- Spray nozzles hang on a rod under each rotor of a drone and brush through the crop. This part holds the rod, lets it swing aside in any direction and brings it back.
- Datum: the flat underside of the rotor's bracket, measured downward.
- Bracket: a round recess, 35 mm across and 2.5 mm deep, in that underside.
- A 3 mm plate is screwed up against it from below, with a 26.5 mm hole on the same centre.
- Rod: tube of 14 mm outside diameter, its top at 25 mm, bonded in.
- It carries about 65 g of rod and nozzles. No liquid runs through it.
- Crop chemicals, sun, washing.
- 1,200 a year.

The part must be the spring as well as the holder, so it is one piece of EPDM, which suits weather and water-based sprays. At 1,200 a year a simple two-part press mould pays. It parts under the flange, and everything below that tapers or runs straight.

The flange is 32 mm across and 3 mm thick in a 2.5 mm recess. The plate squeezes it by 0.5 mm and holds it all round without glue.

Between bracket and rod lie 25 mm of rubber with a 10 mm bore, and the 22 mm of it below the plate do the bending. Below it the rod sits 38 mm deep in a 14.2 mm socket, long enough for the bond not to be peeled when the rod is pushed over. The outside narrows from 26 to 19 mm, which leaves 2.4 mm round the rod at the tip. How stiff it should be in a real crop has to be tried.

The model, in OpenSCAD:

```openscad
// Rod root. The rubber cone that lets the rod give way in the crop; z = 0 under its flange.

$fn = 96;

BOND = 0.2;  // glue line, on the diameter
CAP_H = 25;
ROD_PLATE = [62, 44, 3];
ROOT_FLANGE_D = 32;
ROOT_FLANGE_T = 3;
ROOT_TOP_D = 26;
ROOT_TIP_D = 19;
ROOT_TIP_Z = -88;
ROOT_BORE = 10;
ROD_D = 14;
ROD_TOP = -50;

tip = ROOT_TIP_Z + CAP_H;
seat = ROD_TOP + CAP_H;

// Half the section of a round piece, from its [diameter, z] corners, turned about z.
module turned(profile) {
    rotate_extrude()
        polygon([for (p = profile) [p[0] / 2, p[1]]]);
}

turned([
    [ROOT_BORE, ROOT_FLANGE_T],
    [ROOT_FLANGE_D, ROOT_FLANGE_T],
    [ROOT_FLANGE_D, 0],
    [ROOT_TOP_D, 0],
    [ROOT_TOP_D, -ROD_PLATE[2] - 1],
    [ROOT_TIP_D, tip],
    [ROD_D + BOND, tip],
    [ROD_D + BOND, seat],
    [ROOT_BORE, seat],
]);
```
